The encoder at the back of a servo motor needs a cover that keeps lint out (IP40) and lets its 6 mm lead leave sideways; 20,000 are made a year and there is 39.5 mm of room behind the bracket that it closes. That bracket has a notched 70 mm square outline, a spigot 65 mm across and 5 mm long, and M3 threads for 30 mm screws at (-20, -31) mm from the shaft's axis and its quarter turns, with heads 5.6 by 2.4 mm. Behind the bracket's face, a 58 mm round board and its screw heads reach back to 20.7 mm, the lead's plug of 20 by 5.7 by 3 mm must pass the wall already wired, and a clamp 31 mm wide and 14 mm long, centred at 14 mm on the -y side, covers that opening with two M2.5 screws 24 mm apart.

The cover bears little load but has to close well and give the clamp's screws a thread, so it is a die-cast A380 cup, 26 mm long.

A 65.2 mm seat, 5.5 mm deep, takes the bracket's spigot. The extra 0.5 mm lets the rim land on the bracket's face. The floor is 3.5 mm thick and stays 1.8 mm clear of the board's screw heads.

The lead passes a closed window of 15 by 8 mm, which the wired plug clears end first. A notch open to the rim would be easier to thread, but the clamp would not cover all of it.

The M3 heads lie in recesses 4 mm deep, 1.6 mm below the rear face, and 8 mm of screw is left for the bracket. The four lobe corners without a screw are hollowed, which saves metal and avoids thick spots in the casting. Draft is 1 degree outside and 2 degrees inside.

CAD program (CadQuery, mm):

```python
"""Rear cover. z = 0 is its rear face; its rim, at z = 26, meets the bracket's face."""

import math
import cadquery as cq

FRAME = 70
LOBE = 24  # half width of a flat side
EDGE_R = 3
NOTCH_R = 4
ROOM_R = 32  # room for the encoder
STOCK = 0.6  # on cast faces that are machined
COVER_TOP = 26
COVER_HOLE_D = 3.4
SCREW_ACROSS, SCREW_OUT = 20, 31


def pinwheel(x, y):
    return [(x, y), (-y, x), (-x, -y), (y, -x)]


TIE_SPOTS = pinwheel(SCREW_ACROSS, -SCREW_OUT)
COVER_SPOTS = pinwheel(-SCREW_ACROSS, -SCREW_OUT)
REAR_BEARING_Z = 24
FLOOR_TOP, FLOOR_T = REAR_BEARING_Z, 3
FLOOR_LOW = FLOOR_TOP - FLOOR_T
SPIGOT_D, SPIGOT_PLAY, SPIGOT_SEAT = 65, 0.2, COVER_TOP - FLOOR_LOW + 0.5  # centres the cover
COVER_DRAFT, COVER_ROOM_DRAFT = 1, 2
COVER_FLOOR = 3.5
COVER_EDGE_R = 1.2
HEAD_RECESS_W, HEAD_RECESS_DEPTH = 7.5, 4
CORING_W, CORING_L, CORING_AT, CORING_ANGLE = 5.4, 6, (-1.2, 3.6), 100  # hollows the four lobe corners that have no screw
WINDOW_W, WINDOW_H, WINDOW_Z = 15, 8, 10.5  # the board plug of the finished encoder lead passes it end first
SMALL_SCREW = 2.5
CLAMP_PITCH = 24
CLAMP_LEVELS = (37, 12)  # the second is the clamp on this cover; the first sits on the bracket


def circle(d, spots=((0, 0),)):
    return cq.Workplane().pushPoints(spots).circle(d / 2)


def drafted(outline, z, height, angle, edge=0):
    """A prism that stands on level z (or hangs from it, if height is negative), narrows by its draft and may end in a round edge."""
    prism = outline.extrude(abs(height), taper=angle, combine=False)
    if edge:
        prism = prism.faces(">Z").edges().fillet(edge)
    if height < 0:
        prism = prism.mirror("XY")
    return prism.translate((0, 0, z))


def reach(edge):
    """How far out an upright edge stands, across or along."""
    return max(abs(edge.Center().x), abs(edge.Center().y))


def body_outline():
    plate = (
        cq.Workplane()
        .rect(FRAME, 2 * LOBE)
        .extrude(-1)
        .union(cq.Workplane().rect(2 * LOBE, FRAME).extrude(-1))
    )
    plate = plate.edges("|Z").filter(lambda e: reach(e) < LOBE + 1).fillet(NOTCH_R)
    plate = plate.edges("|Z").filter(lambda e: reach(e) > FRAME / 2 - 1).fillet(EDGE_R)
    return plate.faces(">Z").wires().toPending()


def room_outline():
    """The round room, joined to the cored lobe corners."""
    plate = cq.Workplane().circle(ROOM_R).extrude(-1)
    coring = (
        cq.Workplane()
        .center(*TIE_SPOTS[0])
        .center(*CORING_AT)
        .slot2D(CORING_L + CORING_W, CORING_W, CORING_ANGLE)
        .extrude(-1)
    )
    for angle in range(0, 360, 90):
        plate = plate.union(coring.rotate((0, 0, 0), (0, 0, 1), angle))
    plate = (
        plate.edges("|Z")
        .filter(
            lambda e: abs(math.hypot(e.Center().x, e.Center().y) - ROOM_R) < 0.01
            and abs(e.Center().y) > 0.01
        )
        .fillet(1)
    )
    return plate.faces(">Z").wires().toPending()


def cover_casting():
    """As it leaves the die, parted at the rim."""
    parting = COVER_TOP + STOCK
    cover = drafted(body_outline(), parting, -parting, COVER_DRAFT, COVER_EDGE_R)
    # the room for the encoder, the cored lobe corners and the reliefs of the screw holes
    cover = cover.cut(drafted(room_outline(), parting, COVER_FLOOR - parting, COVER_ROOM_DRAFT, 1.2))
    cover = cover.cut(drafted(circle(COVER_HOLE_D + 1.2, COVER_SPOTS), parting, -13, 3))
    # recesses for the screw heads, and the leads of their holes
    recess_outline = (
        cq.Workplane()
        .center(-SCREW_ACROSS - HEAD_RECESS_W, -SCREW_OUT - HEAD_RECESS_W)
        .rect(2 * HEAD_RECESS_W, 2 * HEAD_RECESS_W)
        .offset2D(HEAD_RECESS_W / 2)
    )
    recess = drafted(recess_outline, 0, HEAD_RECESS_DEPTH, 4, 0.5)
    for angle in range(0, 360, 90):
        cover = cover.cut(recess.rotate((0, 0, 0), (0, 0, 1), angle))
    return cover.cut(drafted(circle(COVER_HOLE_D, COVER_SPOTS), HEAD_RECESS_DEPTH, 6, 4))


seat_r, seat = (SPIGOT_D + SPIGOT_PLAY) / 2, COVER_TOP - SPIGOT_SEAT
turned = (
    cq.Workplane("XZ")
    .polyline([(0, seat), (seat_r, seat), (seat_r, COVER_TOP), (FRAME, COVER_TOP), (FRAME, COVER_TOP + 2), (0, COVER_TOP + 2)])
    .close()
    .revolve(360, (0, 0), (0, 1))
)
screw_holes = (
    cq.Workplane(origin=(0, 0, COVER_TOP))
    .pushPoints(COVER_SPOTS)
    .circle(COVER_HOLE_D / 2)
    .extrude(-(COVER_TOP - HEAD_RECESS_DEPTH + 0.5))
)
# on the lead side of the motor
window = cq.Workplane("XZ", origin=(0, -FRAME / 2, WINDOW_Z)).slot2D(WINDOW_W, WINDOW_H).extrude(-6)
clamp_holes = (
    cq.Workplane("XZ", origin=(0, -FRAME / 2, CLAMP_LEVELS[1]))
    .rarray(CLAMP_PITCH, 1, 2, 1)
    .circle(SMALL_SCREW / 2)
    .extrude(-8)
)

result = cover_casting().cut(turned).cut(screw_holes).cut(window).cut(clamp_holes)
```
